- Each end of a round fuel tank needs a fitting that closes the pole, leads the fluid out and carries the tank.
- Tank: grade 2 titanium, 1.5 mm wall. The pole is a flat 70 mm across with a 16 mm port; its outer face is the datum.
- Support post: 15 mm thick with a 16 mm bore, near face 5 mm from the datum. The post slides on along the axis.
- Pipe tee: 6 mm tube with a 4 mm bore, butting 32 mm from the datum.
- Pressure: 22 bar of hydrazine or gas.
- Launch: a 13 kg tank at 15 g, shared by two fittings, so 960 N each, square to the axis.
- Eight a year.

The flat pole is the problem. Clamped at 35 mm radius, its 1.5 mm wall alone would see 0.75 × 2.2 × 35² / 1.5² = 900 MPa. The boss backs it with a pad 68 mm across and 4 mm thick. Even if simply supported, that pad sees about 1.24 × 2.2 × 34² / 4² = 197 MPa, under the metal's yield of about 275 MPa. A proof test must confirm it.

Grade 2 titanium matches the tank, so the two weld together, and it bears hydrazine. All features share one axis, so the boss is turned. The pad thins to 2 mm at its rim, nearer the wall it is welded to.

A 15.6 mm spigot centres it in the port. A 15.94 mm journal slides into the post against a shoulder 5 mm out. At 960 N it bends with only about 18 MPa. Beyond it the boss narrows to a 6 mm stub with a 4 mm bore for the butt weld.

The model, in CadQuery:

```python
"""Tank boss."""

import cadquery as cq

TANK_T = 1.5
TANK_PORT_D = 16
BOSS_PAD_R, BOSS_PAD_T, BOSS_SHOULDER, BOSS_D, BOSS_L = 34, 4, 5, 16, 32
TANK_POST_T = 15
PIPE_D = 6
PIPE_WALL = 1
PIPE_BORE = PIPE_D - 2 * PIPE_WALL

BOSS_END = BOSS_SHOULDER + TANK_POST_T
TANK_BOSS = [(PIPE_BORE / 2, -TANK_T), (TANK_PORT_D / 2 - 0.2, -TANK_T), (TANK_PORT_D / 2 - 0.2, 0), (BOSS_PAD_R, 0),
             (BOSS_PAD_R, BOSS_PAD_T / 2), (BOSS_PAD_R - 8, BOSS_PAD_T), (13, BOSS_PAD_T), (12, BOSS_SHOULDER),
             (BOSS_D / 2 - 0.03, BOSS_SHOULDER), (BOSS_D / 2 - 0.03, BOSS_END), (BOSS_D / 2 - 1, BOSS_END + 1),
             (PIPE_D / 2, BOSS_END + 1), (PIPE_D / 2, BOSS_L), (PIPE_BORE / 2, BOSS_L)]


def make_tank_boss():
    return cq.Workplane("XZ").polyline(TANK_BOSS).close().revolve(360, (0, 0), (0, 1))


result = make_tank_boss()
```
